A small air piston needs a soft landing at the end of its opening stroke.

1. The landing face is flat, at the end of a 10 mm bore. A metal nose of 5.6 mm diameter stands 0.75 mm out of its middle and must act as a firm stop after 0.25 mm of squeeze.
2. The piston arrives with a flat steel washer, 8 mm in diameter, and then presses with up to 63 N at 8 bar.
3. An air passage of 1 mm diameter enters through the bore's wall beside the landing. It must not be shut off.
4. Up to four landings a second, greased air, 5 to 60 °C.
5. 5,000 a year.

A flat ring does this, cut from sheet with a steel-rule die. The nose and the wanted squeeze fix the thickness: 0.75 + 0.25 = 1 mm.

The hole is 5.8 mm, so the ring drops over the nose without pinching. Nor does the nose hold it, so the ring is glued to the landing face. Loose, it could slip off as the piston leaves, and lie against the bore's wall over the air passage. The outside is 8.6 mm. It reaches past the washer's edge and leaves 0.7 mm all round to the bore, through which the air from the side passage spreads.

The washer bears on π/4 × (8² − 5.8²) = 24 mm², so the steady pressure is 63 / 24 = 2.6 MPa. That calls for a hard grade, 90 Shore A, or the ring would sit on the nose at rest and have nothing left for the blow. NBR stands the grease.

The model, in CadQuery:

```python
"""Buffer."""

import cadquery as cq

NOSE_D = 5.6
BUFFER_D = 8.6
BUFFER_PLAY = 0.2
BUFFER_T = 1
outside = BUFFER_D
inside = NOSE_D + BUFFER_PLAY
height = BUFFER_T

result = (
    cq.Workplane("XY")
    .circle(outside / 2)
    .circle(inside / 2)
    .extrude(height)
)
```
